A transport robot needs a top cover, 200 a year, that closes a body 495 mm long and 440 mm wide with half-round ends. Take as origin the centre of the rear end's 220 mm arc, at the cover's top face, with X rearward. The body's walls end 22 mm below. Ceiling cameras read a level marker, 300 x 190 mm, centred at X -25. Frame pillars with M6 threads stand 4 mm below the top at X 150, Y ±55 and X -125, Y ±140; steel bushes of 8 mm take the screws' load. An emergency stop button at X 155 needs a 16.2 mm hole in a panel of at most 3.5 mm, with a 20 mm nut below. Push buttons at Y -130 need 16.2 mm at X 10 and 45, and 19.2 mm at X 80. Radio antennas stand underneath, so it must let radio through.

Radio rules out metal, and 200 a year do not pay for an injection mould of this size, so I vacuum form 4 mm ABS over a male tool. The tool needs draft: the rim leans out by about 4 degrees, and no inside bend is tighter than 4 mm.

The top stays flat to about 172 mm from the end centres. Marker, buttons and screws all lie within 168 mm. Beyond that the lid slopes down 13 mm to a rim that ends 21 mm below the top, 1 mm above the walls.

The stop button cannot clamp 4 mm, so a 25 mm spot face, routed from below, thins the wall to 3 mm under its nut. The rest keeps its thickness.

The four screw holes are 9.5 mm for 8 mm bushes. The screws then clamp steel, and the plastic can grow by 0.75 mm each way as it warms. All holes are drilled in a jig after trimming.

CAD program (OpenSCAD, mm):

```openscad
// Lid.

$fn = 96;
eps = 0.01;

BODY_R = 220;  // of both half-round ends
LID_T = 4;
LID_STRAIGHT = 55;
LID_FLAT_R = 178;
LID_SLOPE = 13;
LID_H = 21;
STOP_X = 155;
PANEL_HOLE = 16.2;
LID_HOLE = 9.5;
STOP_SEAT = 25;  // spot face under the lid
STOP_PANEL = 3;  // the wall that it leaves: the stop button takes a panel of 1 to 3.5
// X and Y of the push buttons
RESET = [10, -130];
RELEASE = [45, -130];
POWER = [80, -130];
POWER_HOLE = 19.2;
// from above; isolator, fuses and lifting eyes lie under the lid
LID_SCREWS = [for (p = [[150, 55], [-125, 140]], s = [-1, 1]) [p.x, s * p.y]];

BODY_FN = 240;  // facets round the half-round ends
ARC_STEPS = 8;  // facets of each bend

// Angle of the outward normal of the skin from a to b.
function outward(a, b) = atan2(a.x - b.x, b.y - a.y);
function polar(r, angle) = r * [cos(angle), sin(angle)];

// Bend at p between a and b, with outside radius r, moved inwards by inset.
function bend(a, p, b, r, inset) =
    let (
        from = outward(a, p),
        to = outward(p, b),
        centre = p - polar(r / cos((to - from) / 2), (from + to) / 2)
    )
    [for (i = [0 : ARC_STEPS]) centre + polar(r - inset, from + (to - from) * i / ARC_STEPS)];

// Half section of the lid, smaller by inset.
module half(inset) {
    rim = [BODY_R + 0.7, -LID_H - 10];
    shoulder = [BODY_R - 0.5, -LID_SLOPE];
    flat_edge = [LID_FLAT_R, 0];
    low = rim - polar(inset, outward(rim, shoulder));
    polygon(concat(
        [[0, low.y], low],
        bend(rim, shoulder, flat_edge, 4 + LID_T, inset),
        bend(shoulder, flat_edge, [0, 0], 30 + LID_T, inset),
        [[0, -inset]]
    ));
}

// The lid as a solid, smaller all round by inset, and running on below its rim.
module lid_body(inset) {
    hull()
        for (x = [0, -LID_STRAIGHT])
            translate([x, 0, 0])
                rotate_extrude($fn = BODY_FN)
                    half(inset);
}

// Hole down through the top of the lid.
module hole(d) {
    translate([0, 0, -2 * LID_T])
        cylinder(d = d, h = 2 * LID_T + eps);
}

module lid() {
    difference() {
        lid_body(0);
        lid_body(LID_T);

        // all below the rim
        translate([-1.5 * BODY_R, -1.5 * BODY_R, -LID_H - BODY_R])
            cube([3 * BODY_R, 3 * BODY_R, BODY_R]);

        for (p = [[STOP_X, 0], RESET, RELEASE])
            translate(p) hole(PANEL_HOLE);
        translate(POWER) hole(POWER_HOLE);
        translate([STOP_X, 0, -STOP_PANEL - LID_T])
            cylinder(d = STOP_SEAT, h = LID_T);
        for (p = LID_SCREWS)
            translate(p) hole(LID_HOLE);
    }
}

lid();
```
